A wall lamp hangs from the front of a spun brass canopy only 1 mm thick. This part keeps that sheet from buckling where the lamp's hub is screwed on. Datum: the lamp's axis and the inside of the canopy's front.

- The inside is flat out to a radius of 30.3 mm, where the canopy starts to curve.
- Three M4 screws pass through this part and the sheet into the hub, on a 19 mm radius at 120°. Their heads, 8 mm across, bear on this part.
- A cord clamp on the hub's back passes through the middle and reaches 14 mm from the axis.
- Terminals lie 13 mm behind the front, and the screw heads take 3.1 mm of that.
- Worst load: 110 N across the axis, 238 mm in front of the canopy, or 26 N·m.
- Hidden, indoors. Yearly need: 2,000.

The moment has to travel from screws at 19 mm radius to the canopy's curved edge, where the cup is stiff. So the ring is 60 mm across and covers practically all of the flat.

It is 3 mm C260 brass, soldered to the sheet. Together they are 4 mm thick, and bend 4³ = 64 times less than the 1 mm sheet alone. Tin-silver solder melts low enough to leave the spun canopy hard, and brass on brass takes it well.

The 29 mm bore clears the cord clamp by 0.5 mm at the nearest point. Three 4.5 mm holes pass the M4 screws and leave 2.25 mm of metal towards the bore. The outline is flat and plain, so laser cutting makes it in one step, and tumbling takes off the burr.

CAD program (CadQuery, mm):

```python
"""Backing ring. Soldered behind the canopy's face, it carries the hub's moment out to the canopy's curved edge."""

import cadquery as cq

HUB_SCREW_R = 19
CANOPY_HOLE_D = 29
BACKING_D = 60
BACKING_T = 3
M4_CLEAR = 4.5


def ring(d, bore, thickness):
    return cq.Workplane("XY").circle(d / 2).circle(bore / 2).extrude(thickness)


result = (
    ring(BACKING_D, CANOPY_HOLE_D, BACKING_T)
    .copyWorkplane(cq.Workplane("XY"))
    .polarArray(HUB_SCREW_R, 0, 360, 3)
    .circle(M4_CLEAR / 2)
    .cutThruAll()
)
```
